A removable sheet-metal header closes the front above a switchgear cell's frame and hides live busbars. It needs a post at each end to be screwed to. Measure from the cell's side, its front face and the frame's top.
- The header weighs about 3 kg. Its face is 2 mm thick; its side and top flanges have their inner faces 2 mm from the cell's side and 198 mm up. The bends have 2 mm inside radii.
- Two M5 screws at each end, 12 mm from the side and 14 and 182 mm up, go in from the front. Nobody can hold a nut behind them.
- The post stands for good on a rail whose top is 20 mm wide, from 2 to 22 mm off the side, and starts 4 mm behind the front.
- The nearest busbar's edge lies 165 mm behind the front and needs 120 mm of air.
- 600 posts a year, the same for left and right.

Since no nut can be held, the thread must be in the post. I saw it from 25 × 25 × 5 mm angle in S235: 5 mm of steel gives an M5 screw six turns, and the second leg keeps the post stiff and widens its foot on the rail.

It is 196 mm long, which leaves 2 mm under the header's top flange. It also stands 2 mm off the side flange. Both gaps keep its square edges out of the header's bends.

The two tapped holes lie 14 mm from either end. Turned upside down, the post therefore fits the other side, and one part does for both.

Its rear leg ends 27 mm behind the front face. That leaves 138 mm to the nearest busbar, where 120 is asked.

The post is powder coated with the welded frame, with its threads masked.

The part in build123d (millimetres):

```python
"""Header post, as it stands at the left end.

The origin is the outer front corner of its foot: 4 mm from the cell's side, 2 mm behind the front face, on the frame's top.
"""

from build123d import *

WIDTH = 800
PANEL_T = 2
PANEL_R = 2
INSIDE_X = WIDTH / 2 - PANEL_T
HEADER_POST, HEADER_POST_T, HEADER_POST_H = 25, 5, 196
HEADER_POST_X = INSIDE_X - PANEL_R
HEADER_SCREW_X, HEADER_SCREW_Z = 388, (14, 182)


def angle_bar(leg, thick, length):
    with BuildPart() as bar:
        with BuildSketch():
            Polygon((0, 0), (leg, 0), (leg, thick), (thick, thick), (thick, leg), (0, leg), align=None)
        extrude(amount=length)
    return bar.part


with BuildPart() as post:
    add(angle_bar(HEADER_POST, HEADER_POST_T, HEADER_POST_H))
    with BuildSketch(Plane.XZ):
        with Locations(*[(HEADER_POST_X - HEADER_SCREW_X, z) for z in HEADER_SCREW_Z]):
            Circle(5 / 2)  # M5
    extrude(amount=-HEADER_POST_T, mode=Mode.SUBTRACT)

result = post.part
```
